Guides one axis of a wafer stage; 80 a year. Datum (mm): middle of the underside, y along travel.

- Below: M6 granite threads at 25 pitch, or a carriage's M6 at (±62.5, ±75).
- A 338 long carriage slides on from the end: 10 µm air films above z 60, beyond x ±120, below z 31. Without air it rests there. Load 740 N, 600 on one side.
- Inside: magnet track 500 x 34, x -36 to 54.4, ten M5 at x 48, pitch 54.
- Moving: coil bar from x -54, bridge x ±75 above z 52.5.
- Encoder tape at x 76; limit magnets 45 x 6 at (68.7, ±127.5).
- End plates, y ±281: M6 at x 0, ±28, z 13, 3.9 kN each; 6 mm dowels at x ±65, z 30.
- Tray, x -75: six M4, z 13.5, pitch 110.
- Transport lock, x 75: M6 at y 189, 217, z 17; 800 N.

Cleanroom, no grease.

A 10 µm film needs ways true to microns, and the motor has to fit between them. I mill the base from 6061-T6 plate, relieve it, grind it, hard anodise it and lap the ways. The hard coat bears the carriage when the air is off.

- **Section:** a 150 mm foot under 240 mm wings lets the carriage reach beneath. The wings are 29 mm thick.
- **Chamfers of 0.8 mm:** at the ends they lead the carriage on; along the top edges they vent the corner between two films.
- **Well:** 110 mm wide for track and coil bar. Its 12 mm floor is threaded right through for the track's M5. The floor rises to 20 mm over the last 21 mm at each end, because the end plate's M6 holes at z 13 would break through 12 mm.
- **Channel:** 152 mm wide, 1 mm a side for the bridge.
- **Mounting:** twelve holes on the ledges are reached from above. All their spacings are multiples of 25 mm, and the inner four fit the carriage.

The part in FreeCAD (millimetres):

```python
"""Base."""

import FreeCAD as App
import Part
from FreeCAD import Vector

TRAVEL = 200
LIMIT = TRAVEL / 2 + 5
BASE_L, BASE_W, FOOT_W = 562, 240, 150
WING_Z, WAY_Z, WAY_EDGE = 31, 60, 0.8
CHANNEL_W, LEDGE_Z = 152, 48
WELL_W, WELL_L, WELL_R, SILL_Z, FLOOR_Z = 110, 520, 9, 20, 12  # motor well
MOUNT_X, MOUNT_Y = 62.5, (75, 175, 250)  # for table holes M6 on a 25 mm grid; the inner four stack the axes
END_SCREWS = [(x, 13) for x in (-28, 0, 28)]  # x and z of the end plates' M6
DOWEL_X = 65
DOWEL_Z = 30
DOWEL_D = 6
DOWEL_FIT = 0.02
LOCK_Z = 17
LOCK_Y = 34
LOCK_PITCH = 28
CAR_L = 338
TRACK_X = 48
TRACK_SCREW_Y = range(-243, 244, 54)
SCALE_T = 0.2
RIDE = 2.1
HEAD_W = 10
HEAD_X = CHANNEL_W / 2 - SCALE_T - RIDE - HEAD_W / 2
LIMIT_STRIP, LIMIT_SLOT = (6, 45, 3), (6.2, 50, 2.5)  # limit magnet: width, length, height; its slot: width, length, corner radius
LIMIT_Y = LIMIT + LIMIT_STRIP[1] / 2
TRAY_Z = 0.5
TRAY_SCREW_Y = range(-275, 276, 110)
TRAY_SCREW_Z = 13
PITCH = {3: 0.5, 4: 0.7, 5: 0.8, 6: 1}
CLEAR = {3: 3.4, 4: 4.5, 5: 5.5, 6: 6.6}
DOWN = (0, 0, -1)
RIGHT = (1, 0, 0)
LEFT = (-1, 0, 0)
SIDES = (-1, 1)


# Each row of holes: the mouths, the way in, and the (diameter, depth) of each bore
def tapped(at, along, m, thread, depth=None):
    return at, along, [(round(m - PITCH[m], 1), depth or thread + 3 * PITCH[m]), (m, thread)]


def quad(x, ys, z):
    """Points mirrored to all four quarters."""
    return [(sx * x, sy * y, z) for sx in SIDES for sy in SIDES for y in ys]


def dowel_holes(y, along, fit):
    return [(s * DOWEL_X, y, DOWEL_Z) for s in SIDES], along, [(DOWEL_D - 0.1, 10), (DOWEL_D + fit, 10)]


MOUNT_HOLES = (quad(MOUNT_X, MOUNT_Y, LEDGE_Z), DOWN, [(CLEAR[6], LEDGE_Z), (11, 13)])
TRAY_THREADS = tapped([(-FOOT_W / 2, y, TRAY_Z + TRAY_SCREW_Z) for y in TRAY_SCREW_Y], RIGHT, 4, 10)
DOWEL_SEATS = [dowel_holes(s * BASE_L / 2, (0, -s, 0), -DOWEL_FIT) for s in SIDES]
BASE_HOLES = [
    MOUNT_HOLES, TRAY_THREADS, *DOWEL_SEATS,
    # track screws
    tapped([(TRACK_X, y, FLOOR_Z) for y in TRACK_SCREW_Y], DOWN, 5, FLOOR_Z, FLOOR_Z),
    # shipping lock
    tapped([(FOOT_W / 2, CAR_L / 2 + LOCK_Y + s * LOCK_PITCH / 2, LOCK_Z) for s in SIDES], LEFT, 6, 12),
    # end screws
    *[tapped([(x, s * BASE_L / 2, z) for x, z in END_SCREWS], (0, -s, 0), 6, 13) for s in SIDES]]


def drill(part, table):
    """Cuts a table of holes into the part."""
    for at, along, bores in table:
        for d, depth in bores:
            part = part.cut([Part.makeCylinder(d / 2, depth, Vector(*p), Vector(*along)) for p in at])
    return part


def both_sides(half):
    """An outline from its right half."""
    return [*half, *[(-x, z) for x, z in reversed(half)]]


def prism(points, way):
    """A closed outline, extruded."""
    return Part.Face(Part.makePolygon([*points, points[0]])).extrude(way)


def rounded_box(w, l, r, h, at):
    """A box with round upright edges, from the centre of its bottom."""
    box = Part.makeBox(w, l, h, at - Vector(w / 2, l / 2, 0))
    return box.makeFillet(r, [e for e in box.Edges if e.BoundBox.ZLength > h / 2])


foot, wing, channel, well = FOOT_W / 2, BASE_W / 2, CHANNEL_W / 2, WELL_W / 2
end = BASE_L / 2

section = both_sides([(foot, 0), (foot, WING_Z), (wing, WING_Z),
                      (wing, WAY_Z - WAY_EDGE), (wing - WAY_EDGE, WAY_Z),  # vents the corner between two films
                      (channel, WAY_Z), (channel, LEDGE_Z), (well, LEDGE_Z), (well, SILL_Z)])
base = prism([Vector(x, -end, z) for x, z in section], Vector(0, BASE_L, 0))

# chamfers at the ends lead the carriage on
side = both_sides([(end, 0), (end, WAY_Z - WAY_EDGE), (end - WAY_EDGE, WAY_Z)])
base = base.common(prism([Vector(-wing, y, z) for y, z in side], Vector(BASE_W, 0, 0)))

outline = both_sides([(wing - WAY_EDGE, -end), (wing, -end + WAY_EDGE),
                      (wing, end - WAY_EDGE), (wing - WAY_EDGE, end)])
base = base.common(prism([Vector(x, y, 0) for x, y in outline], Vector(0, 0, WAY_Z)))

base = base.cut(rounded_box(WELL_W, WELL_L, WELL_R, SILL_Z, Vector(0, 0, FLOOR_Z)))
base = base.cut([rounded_box(*LIMIT_SLOT, LIMIT_STRIP[2], Vector(HEAD_X, s * LIMIT_Y, LEDGE_Z - LIMIT_STRIP[2]))
                 for s in SIDES])
base = drill(base, BASE_HOLES)

result = base.removeSplitter()
Part.show(result)
```
